This arm hangs straight down at a soldier figure's side; one design must serve left and right. Heights are from the body's lower edge, and distances from the body's upright axis.

The chest is 58 mm across, and the arm's axis is 39.5 mm out. A wooden peg, 8 × 25 mm, joins them at height 91, half its length in each. The body's skirt has an upright hollow of 23.1 mm diameter about the arm's axis, open from the lower edge to height 18, to seat the arm and stop it turning on the peg. On the left, the edge of a rifle passes 12.5 mm from the arm's axis, as far down as the hand. The carton allows 57 mm from the body's axis.

A hand may be pushed with 5 N. It should show a sleeve, a cuff and a fist. 40,000 are needed each year.

Since the arm is round, one turned piece serves both sides. Spruce rod is held by a tail centre in a waste stub, which is turned off the hand afterwards.

The sleeve is 21 mm across, so it just touches the chest. The cuff is 23 mm, 0.1 mm less than its hollow, and 20 mm high, and clears the rifle by about 1 mm. The hand is a 22 mm ball, and the wrist above it is still 14 mm thick. A 22.5 mm cap finishes the shoulder. The whole is 119 mm long and reaches 51 mm from the body's axis.

The peg's hole is 8.1 mm across and 13 mm deep, which leaves 8 mm of wood on the outside. A 5 N push on the hand turns the arm about the peg with 5 × 95.5 = 478 N·mm. The glued cuff, low down near the hand, takes most of that.

The model, in FreeCAD:

```python
"""Arm, upright, with the body towards -X. Heights are from the middle of the hand, which hangs HAND_DROP below the body's lower edge; PEG_Z alone is from that edge."""

from math import sqrt
import FreeCAD as App
import Part
from FreeCAD import Vector

GLUE, END_PLAY = 0.1, 0.5  # room for glue round a tenon or dowel, and under its end
CHEST_D = 58
PEG_D, PEG_L, PEG_Z = 8, 25, 91  # DIN 68150 dowels in the shoulders
ARM_L, HAND_DROP = 108, 4.5
HAND_D, CUFF_D, SLEEVE_D, CAP_D, CAP_TOP_D = 22, 23, 21, 22.5, 18.5
CUFF_Z, CUFF_H, CUFF_RUN, CUFF_EDGE_R, CUFF_BLEND_R, CAP_H = 8.5, 20, 3, 2, 4, 6.5
ARM_X = (CHEST_D + SLEEVE_D) / 2  # the sleeve lies against the chest
PEG_HOLE, PEG_DEPTH = PEG_D + GLUE, PEG_L / 2 + END_PLAY
PEG_X, ARM_PEG_Z = CHEST_D / 2, PEG_Z + HAND_DROP


def arm_profile():
    hand, cuff, sleeve, cuff_top = HAND_D / 2, CUFF_D / 2, SLEEVE_D / 2, CUFF_Z + CUFF_H
    bottom = Vector(0, 0, -hand)
    wrist = Vector(sqrt(hand**2 - CUFF_Z**2), 0, CUFF_Z)
    cap = Vector(sleeve, 0, ARM_L - CAP_H)
    top = Vector(CAP_TOP_D / 2, 0, ARM_L)
    wire = Part.Wire([
        Part.Arc(bottom, Vector(hand, 0, 0), wrist).toShape(),
        Part.makePolygon([
            wrist,
            Vector(cuff, 0, CUFF_Z),
            Vector(cuff, 0, cuff_top),
            Vector(sleeve, 0, cuff_top + CUFF_RUN),
            cap,
        ]),
        Part.Arc(cap, Vector(CAP_D / 2, 0, ARM_L - CAP_H / 2), top).toShape(),
        Part.makePolygon([top, Vector(0, 0, ARM_L), bottom]),
    ])
    return Part.Face(wire)


def rings(shape, z_min, z_max):
    """Select the round edges centred on the arm's axis between two heights."""
    return [
        e for e in shape.Edges
        if len(e.Vertexes) == 1 and z_min - 0.5 < e.Vertexes[0].Z < z_max + 0.5
    ]


arm = arm_profile().revolve(Vector(0, 0, 0), Vector(0, 0, 1), 360)
cuff_edge = max(rings(arm, CUFF_Z, CUFF_Z), key=lambda e: e.Length)
arm = arm.makeFillet(CUFF_EDGE_R, [cuff_edge])
arm = arm.makeFillet(CUFF_BLEND_R, rings(arm, CUFF_Z + CUFF_H, CUFF_Z + CUFF_H + CUFF_RUN))

peg_hole = Part.makeCylinder(
    PEG_HOLE / 2,
    2 * PEG_DEPTH,
    Vector(PEG_X - ARM_X - PEG_DEPTH, 0, ARM_PEG_Z),
    Vector(1, 0, 0),
)

result = arm.cut(peg_hole)
Part.show(result)
```
